- Fixed axle for one planet gear in the brush drive of a pool robot. There are six per robot, so 9,000 a year.
- Datum: the plastic boss face that the gear runs over.
- Boss: a 4.9 mm hole, 10 mm deep, through to the outside. In three of the six, a lead-in 1.1 mm deep widens its mouth to 6.0 mm at the face. The pin must stay in it for good, with access from the gear's side only.
- Gear: acetal, bore 6.2 mm, hub 12 mm across, from 0.1 to 7.0 mm above the face. It turns at up to 350 rpm and must not climb off.
- A flat cover lies 9.8 mm above the face.
- Load: 200 N sideways when the brush jams, 5.4 mm above the face.
- Runs in pool water, without grease; some grit gets in.

Water rules out plain steel, so the pin is stainless 316. Nine thousand a year of a small headed shape is work for cold heading, which wastes almost nothing.

The journal is 6 mm, a running fit in the gear's 6.2 mm bore. Below it the pin steps down to a 5 mm knurled tail, 9 mm long, which presses into the 4.9 mm hole and ends 1 mm short of the far side. The step sets how deep it goes, so it needs a face to stop on. In three of the six bosses a lead-in of 6.0 mm is as wide as the journal and leaves none, and a pin pressed 0.4 mm too deep clamps its gear. A wider step wouldn't pass through the gear, so the bosses' designer is asked to shrink those lead-ins to 5.3 mm across and 0.4 mm deep, which gives the step a seat 0.35 mm wide; the tail's tip, 4 mm across, still finds the hole.

The tail's root is the weakest section. As long as the lead-in is 1.1 mm deep, it leaves the root free that much further down, so a jam gives 200 × (5.4 + 1.1) / 12.3 = 106 MPa there, still well below the steel's yield of some 200 MPa. With the lead-in shrunk to 0.4 mm, it will be 200 × (5.4 + 0.4) / 12.3 = 94 MPa.

The head, 9.6 mm across and 1.5 mm thick, starts 7.3 mm above the face. It keeps the gear on with 0.4 mm of end play in all, and stays 1 mm below the cover.

The part in FreeCAD (millimetres):

```python
"""Gear pin."""

import FreeCAD as App
import Part
from FreeCAD import Vector

GEAR_Z, GEAR_H = 35.5, 8
PLATE_TOP = 34.5
CARRIER_Z = 24.5
GEAR_PIN_D = 6
GEAR_PIN_TAIL = 5
PIN_HEAD_D = 9.6
PIN_HEAD_H = 1.5


def profile(*points):
    """An outline (radius, z), to be turned about z."""
    corners = [Vector(r, 0, z) for r, z in points]
    return Part.Face(Part.makePolygon(corners + corners[:1]))


GEAR_PIN_TOP = GEAR_Z + GEAR_H - 1.7


def pin_section(d, tail_d, low, head_z):
    """A headed pin, whose tail lies below z = 0."""
    step = [(tail_d / 2, 0), (d / 2, 0)] if tail_d < d else []
    head, top = PIN_HEAD_D / 2, head_z + PIN_HEAD_H
    return [(0, low), (tail_d / 2 - 0.5, low), (tail_d / 2, low + 0.5), *step, (d / 2, head_z), (head, head_z), (head, top), (0, top)]


GEAR_PIN = pin_section(GEAR_PIN_D, GEAR_PIN_TAIL, CARRIER_Z + 1 - PLATE_TOP, GEAR_PIN_TOP - PLATE_TOP)

# knurled tail
pin = profile(*GEAR_PIN).revolve(Vector(0, 0, 0), Vector(0, 0, 1), 360)

result = pin
Part.show(result)
```
